The operating strip of a food machine needs a general warning sign under its keys.

It must:
- stick to a flat polyester strip 31 mm wide;
- fit between the strip's lower end and the START key, whose lower edge is almost 48 mm above that end;
- have the shape and ground colour of a warning sign, an equilateral triangle on yellow;
- be readable by someone standing at the counter;
- survive daily wiping with wet cloths and detergent, without its corners lifting.

We need 1,500 a year.

The strip's width sets the size. A triangle with 25 mm sides leaves at least 3 mm at each end of its base, so a cloth running along the strip's edge doesn't catch it. It is under 22 mm high and leaves the START key well clear.

Clear PET film, printed yellow on its back, stands wet wiping and is of the same plastic as the strip below, so both move alike with temperature. The corners are rounded to 1 mm, because a sharp tip is where a label starts to peel. The outline is three straight lines and three arcs, which a steel-rule die cuts in one stroke at little tooling cost.

A blank yellow triangle would give nothing to read, so the label is printed with a black border 1.5 mm wide and a black exclamation mark 10 mm high and 2 mm wide. The border runs 0.5 mm inside the edge, because black alone would be lost against the dark blue strip. The mark's foot is 3.5 mm above the label's base, which leaves 1.4 mm of yellow on each side of its top. The print is on the back of the film, so wiping can't wear it off: the black first, the yellow over it, and an opaque white last, without which the dark blue strip would show through the yellow.

Behind the print the whole back, out to the corners, has a permanent acrylic adhesive that stands water and detergent. Without it nothing would hold the corners down. Film 0.19, print 0.01 and adhesive 0.05 make up the label's thickness of 0.25.

The model, in FreeCAD:

```python
"""Warning label, with its back at z = 0.

x = 0 is the middle of the strip. y runs up the strip, which leans back by 5 degrees, and starts at the level of the counter:
the strip's lower end lies at y = 85.3, and the label's base 7 above that. WARNING_Z is the base's upright height above the counter.
"""

import math
import FreeCAD as App
import Part
from FreeCAD import Vector


def tan(degrees):
    return math.tan(math.radians(degrees))


LEAN = 5
WARNING_Z = 92
WARNING_SIDE = 25
LABEL = 0.25  # clear PET film 0.19, the sign printed on its back 0.01, acrylic adhesive 0.05

PANEL_UP = Vector(0, tan(LEAN), 1).normalize()


def on_panel(u, z):
    """Where a spot at height z lies in the sloping plane of the panel."""
    return u, z / PANEL_UP.z


v = on_panel(0, WARNING_Z)[1]
points = [
    Vector(WARNING_SIDE / 2, v, 0),
    Vector(0, v + WARNING_SIDE / 2 * tan(60), 0),
    Vector(-WARNING_SIDE / 2, v, 0),
]
label = Part.Face(Part.makePolygon([*points, points[0]])).extrude(Vector(0, 0, LABEL))
corners = [e for e in label.Edges if e.BoundBox.ZLength > LABEL / 2]
label = label.makeFillet(1, corners)

result = label
Part.show(result)
```
